Design the cover for the electronics of a vacuum gauge that works next to an RF plasma chamber. It must screen the circuit and come off for repair. Quantity: 200 a year.

Heights start at the underside of the gauge's round base, angles and positions at its axis.
- The base is 79.4 mm across and 10 mm thick. It has radial M3 threads at height 5, at 75°, 195° and 315°.
- A round board, 78 mm across, lies at height 65.
- A 15-pin D-sub connector is centred at x = 5. Its flange, at height 72.8, bears on the cover from inside. Its shell is 27 x 9 mm and must pass through; its screw locks are 16.66 mm to each side.
- Trimmers at (26, -14) and (17, -24) need a screwdriver from above.
- A lamp at (-25, 12) must be visible.

A screen with no seam round its side is best made as one cup. For 200 a year it is spun from soft 5052-O sheet over a simple former, where a deep-drawing die would hardly pay. The blank, about 170 mm across, comes in to less than half its width, and the harder H32 would be apt to crack. Spinning asks for a rounded top edge, here 2.5 mm inside.

The wall is 1.21 mm. The cup is 82 mm outside and 74 mm high. That leaves 0.1 mm a side round the base, and its top rests on the connector's flange.

The openings are cut afterwards. The connector's outline is larger than the shell by 0.4 mm at each long side and 0.3 mm at each slanted end, with 3.4 mm holes for the screw locks. The trimmers get 4 mm holes and the lamp 3 mm.

Three 3.4 mm holes near the rim take radial screws into the base, so the cover lifts straight off once the connector is freed.

The part in FreeCAD (millimetres):

```python
"""Manometer can; the underside of the gauge's round base lies at z = 70."""

import FreeCAD as App
import Part
from FreeCAD import Vector
from math import cos, radians, sin, tan

X = Vector(1, 0, 0)
Z = Vector(0, 0, 1)
BOTH = (-1, 1)
MANOMETER_R = 41
MANOMETER_CAN = (70, 144)
MANOMETER_WALL = 1.21
MANOMETER_EDGE = 2.5
MANOMETER_SCREW_TURN = 75
PLUG_X = 5
TRIMMERS = {"zero": (26, -14), "span": (17, -24)}
TRIMMER_HOLE = 4
HEAT_LAMP_AT = (-25, 12)
HEAT_LAMP_HOLE = 3
D_SUB_SHELL = (26, 9)
D_SUB_SCREW_X = 16.66
MANOMETER_FLOOR_T = 10
CLEARANCE = {3: 3.4, 4: 4.5, 5: 5.5, 6: 6.6, 8: 9, 10: 11}


def polar(r, angle, z=0):
    return Vector(r * cos(radians(angle)), r * sin(radians(angle)), z)


def circle_of(r, count, z=0, start=0):
    return [polar(r, start + 360 * k / count, z) for k in range(count)]


def rod(d, places, way, length):
    return [Part.makeCylinder(d / 2, length, at, way) for at in places]


MANOMETER_SCREW_WAYS = circle_of(1, 3, 0, MANOMETER_SCREW_TURN)
MANOMETER_SCREW_Z = MANOMETER_CAN[0] + MANOMETER_FLOOR_T / 2


def d_shell(grown, span):
    """The outline of the D-sub's shell, made larger all round."""
    wide = (D_SUB_SHELL[0] + 2 * grown + 1) / 2
    high = D_SUB_SHELL[1] + 2 * grown
    narrow = wide - high / tan(radians(80))
    corners = [
        Vector(-narrow, -high / 2, span[0]),
        Vector(narrow, -high / 2, span[0]),
        Vector(wide, high / 2, span[0]),
        Vector(-wide, high / 2, span[0]),
    ]
    outline = Part.Face(Part.makePolygon(corners + corners[:1]))
    shell = outline.extrude(Z * (span[1] - span[0]))
    upright = [e for e in shell.Edges if e.BoundBox.ZLength > (span[1] - span[0]) / 2]
    return shell.makeFillet(2.5 + grown, upright)


D_SUB_SCREWS = [X * (s * D_SUB_SCREW_X) for s in BOTH]


def round_topped(r, low, top, edge):
    """An upright cylinder with its top edge rounded."""
    body = Part.makeCylinder(r, top - low, Z * low)
    return body.makeFillet(edge, [e for e in body.Edges if e.CenterOfMass.z > top - 0.01])


def make_manometer_can():
    low, top = MANOMETER_CAN
    can = round_topped(MANOMETER_R, low, top, MANOMETER_EDGE + MANOMETER_WALL)
    can = can.cut(round_topped(MANOMETER_R - MANOMETER_WALL, low, top - MANOMETER_WALL, MANOMETER_EDGE))

    # the holes in the top start inside the can and run out past it
    inside = top - 2 * MANOMETER_WALL
    through = 3 * MANOMETER_WALL
    plug = Vector(PLUG_X, 0, inside)
    holes = [d_shell(0.4, (0, through)).translated(plug)]
    holes += rod(CLEARANCE[3], [plug + at for at in D_SUB_SCREWS], Z, through)
    holes += rod(TRIMMER_HOLE, [Vector(*at, inside) for at in TRIMMERS.values()], Z, through)
    holes += rod(HEAT_LAMP_HOLE, [Vector(*HEAT_LAMP_AT, inside)], Z, through)
    # the screw holes in the side run out from the axis
    for out in MANOMETER_SCREW_WAYS:
        holes += rod(CLEARANCE[3], [Z * MANOMETER_SCREW_Z], out, MANOMETER_R + MANOMETER_WALL)
    return can.cut(holes)


result = make_manometer_can()
Part.show(result)
```
